The carriage of a drilling machine runs in grooved rails on rollers with bevelled rims, four above its frame and four below. Each upper roller shares an upright axle with the one beneath it.

- Datum: the middle plane of the frame, a steel plate 12 mm thick with reamed 10 mm holes.
- Bearings: bore 10 mm, 8 mm wide, centred 23 mm above and below the datum. Tubes 13 mm long fill the gaps between plate and bearings.
- Both bearings' inner rings must be clamped firmly toward the plate.
- Nothing may reach more than 38 mm from the datum.
- A roller's rim, 21 mm from the axis, takes up to 400 N up or down, and as much toward the axis.
- The rollers must stand square to the plate, or the carriage binds.
- Dusty air. Four in each machine, 1,200 a year.

One ground diameter runs through the plate and both bearings and keeps them in line. It is 9.98 mm, a close sliding fit in the reamed hole and the bearing bores. Its play of 0.02 mm would still let it lean 0.1° in the plate, so squareness comes from the clamped faces, and the tubes' ends must be faced square.

Each end has an M8 thread for a washer and nut, so the two nuts clamp bearings, tubes and plate into one stack. The ground part is 53 mm long and ends 0.5 mm inside each bearing's outer face. The washer therefore presses on the ring and not on the axle's shoulder. A relief of 6.2 mm diameter, 2 mm wide, lets the grinding wheel and the threading tool run out. The whole axle is 73 mm long and stays 1.5 mm inside the room on each side.

At the plate's face the worst bending is 400 × 17 + 400 × 21 = 15,200 Nmm. On 97.6 mm³ that gives 156 MPa, which C45 carries without hardening. It is turned, ground and blackened.

The part in CadQuery (millimetres):

```python
"""Axle. Ground to fit two 6000 bearings and the frame's reamed hole, with M8 at each end"""

import cadquery as cq

KNEE_TOP = 712
SLIDE_T = 12
SLIDE_Z = 800
RAIL_GROOVE = 15
LOW_Z, HIGH_Z = KNEE_TOP + RAIL_GROOVE, SLIDE_Z - SLIDE_T - RAIL_GROOVE
AXLE_D, AXLE_SEAT = 9.98, (HIGH_Z - LOW_Z) / 2 + 3.5


def turned(*points):
    """A piece revolved about z from its (radius, z) outline."""
    return cq.Workplane("XZ").polyline(points).close().revolve(360, (0, 0), (0, 1))


half = [(0, AXLE_SEAT + 10), (3, AXLE_SEAT + 10), (4, AXLE_SEAT + 9), (4, AXLE_SEAT + 2), (3.1, AXLE_SEAT + 2), (3.1, AXLE_SEAT), (AXLE_D / 2, AXLE_SEAT)]

result = turned(*half, *[(r, -z) for r, z in reversed(half)])
```
